The housing holds an optical encoder's circuit board over a spinning code disc at the back of a servo motor. Heights are from the motor's rear face, positions from the shaft axis.

- Motor side: a round pilot 29 mm across and 1.3 high; a 1.6 mm hole, 2 deep, at (−16.1, 0) for clocking; M2 threads at (0, ±19).
- Board: 35 mm across, with a 6 mm wide ear and a 2.2 mm hole at each screw, 1 mm thick, underside at height 8. It has 1.6 mm holes at radius 15.2, at 135 and 305 degrees.
- Brass spacers, 3.5 mm across and 8 mm long, stand round the two screws and carry their force. This part holds them.
- Turning parts: a 13 mm hub, and a 26 mm disc between heights 4.6 and 5.6.
- The sensor may sit at most 0.4 mm off its track.
- A cover leaves 45.8 mm inside.
- The rear face may reach 103 °C.
- 100,000 a year.

With the spacers fixing the height, this part mainly has to centre and clock the board, and keep its shape near 100 °C. Glass-filled PBT, injection moulded, does that and forms all the pegs in one shot.

The cup is 34.6 mm outside and 31.2 mm in the bore, with an ear at each screw. A recess of 29.1 mm drops over the pilot and leaves a floor 0.8 mm thick. The 14.4 mm hole in it clears the hub by 0.7 mm a side. One 1.5 mm peg below sets the angle on the motor.

Two more pegs locate the board. They stand on posts that clear the disc by about 0.6 mm, and are 0.9 mm high, so they stay below the board's top. At 135 and 305 degrees they are not opposite, so the board fits one way only. Each peg and the pilot have 0.1 mm of play, well inside the sensor's 0.4 mm.

The spacers press into 3.46 mm holes.

The part in build123d (millimetres):

```python
"""Encoder housing."""

import functools
import math
from build123d import *

EDGE_BREAK = 0.3
HOUSING_PLAY = 0.1
SLEEVE_GRIP = 0.04  # brass sleeves in the encoder's housing
LIP_D = 29  # the encoder's pilot
LIP_T = 1.3
GUIDE_DRAFT = 0.5
HOUSING_D = 34.6
HOUSING_BORE = 31.2
HOUSING_H = 8
HOUSING_FLOOR = 0.9
HOUSING_HOLE = 14.4
ENCODER_SCREW_Y = 19
EAR_D = 6
EAR_R = 1.2
SLEEVE_D = 3.5  # brass in each ear, so that the screws clamp metal
PEG_D = 1.5
PEG_H = 0.9
PEG_R = 15.2  # two pegs locate the board, one way round only
PEG_ANGLES = (135, 305)
PEG_BOSS_D = 3
DOWEL = (-16.1, 0)  # a third peg clocks the housing on the motor's rear face
DOWEL_H = 1.5
INSIDE_R = 0.6  # in the mouldings' corners
MOULD_DRAFT = 1
UP = (Align.CENTER, Align.CENTER, Align.MIN)
DOWN = (Align.CENTER, Align.CENTER, Align.MAX)


def tan(degrees):
    return math.tan(math.radians(degrees))


def polar(radius, degrees):
    return radius * math.cos(math.radians(degrees)), radius * math.sin(math.radians(degrees))


def upright(points):
    """A face in the XZ plane: a half section to revolve, or a side view to extrude."""
    return Face(Wire.make_polygon([(x, 0, z) for x, z in points]))


ENCODER_SCREWS = [(0, ENCODER_SCREW_Y), (0, -ENCODER_SCREW_Y)]
PEGS = [polar(PEG_R, a) for a in PEG_ANGLES]
HOUSING_ROOM_AT = LIP_T + HOUSING_FLOOR


def eared(d):
    """A disc with an ear for each of the two encoder screws."""
    with BuildSketch() as plan:
        Circle(d / 2)
        SlotCenterToCenter(2 * ENCODER_SCREW_Y, EAR_D, rotation=90)
        fillet([v for v in plan.vertices() if abs(Vector(v).length - d / 2) < 0.01 and abs(abs(v.X) - EAR_D / 2) < 0.01], EAR_R)
    return plan.sketch


@functools.cache
def make_encoder_housing():
    pilot, depth, bore = (LIP_D + HOUSING_PLAY) / 2, LIP_T + HOUSING_PLAY, HOUSING_BORE / 2
    with BuildPart() as housing:
        extrude(eared(HOUSING_D), amount=HOUSING_H, taper=GUIDE_DRAFT)
        revolve(upright([(0, 0), (pilot + EDGE_BREAK, 0), (pilot, EDGE_BREAK), (pilot, depth), (0, depth)]), Axis.Z, mode=Mode.SUBTRACT)
        with BuildPart(Plane.XY.offset(HOUSING_ROOM_AT), mode=Mode.SUBTRACT) as room:
            Cone(bore, bore + HOUSING_H * tan(MOULD_DRAFT), HOUSING_H, align=UP)
            fillet(room.edges().sort_by(Axis.Z)[0], INSIDE_R)
        rise = HOUSING_H - HOUSING_ROOM_AT
        with Locations(*[(x, y, HOUSING_H) for x, y in PEGS]):
            Cone(PEG_BOSS_D / 2 + rise * tan(MOULD_DRAFT), PEG_BOSS_D / 2, rise, align=DOWN)
            Cylinder(PEG_D / 2, PEG_H, align=UP)
        with Locations(DOWEL):
            Cylinder(PEG_D / 2, DOWEL_H, align=DOWN)
        ends = housing.edges().filter_by(GeomType.CIRCLE).group_by(Axis.Z)
        chamfer(ends[0] + ends[-1], EDGE_BREAK)
        Cylinder(HOUSING_HOLE / 2, HOUSING_H, align=UP, mode=Mode.SUBTRACT)
        with Locations(*ENCODER_SCREWS):
            Cylinder((SLEEVE_D - SLEEVE_GRIP) / 2, HOUSING_H, align=UP, mode=Mode.SUBTRACT)
    return housing.part


result = make_encoder_housing()
```
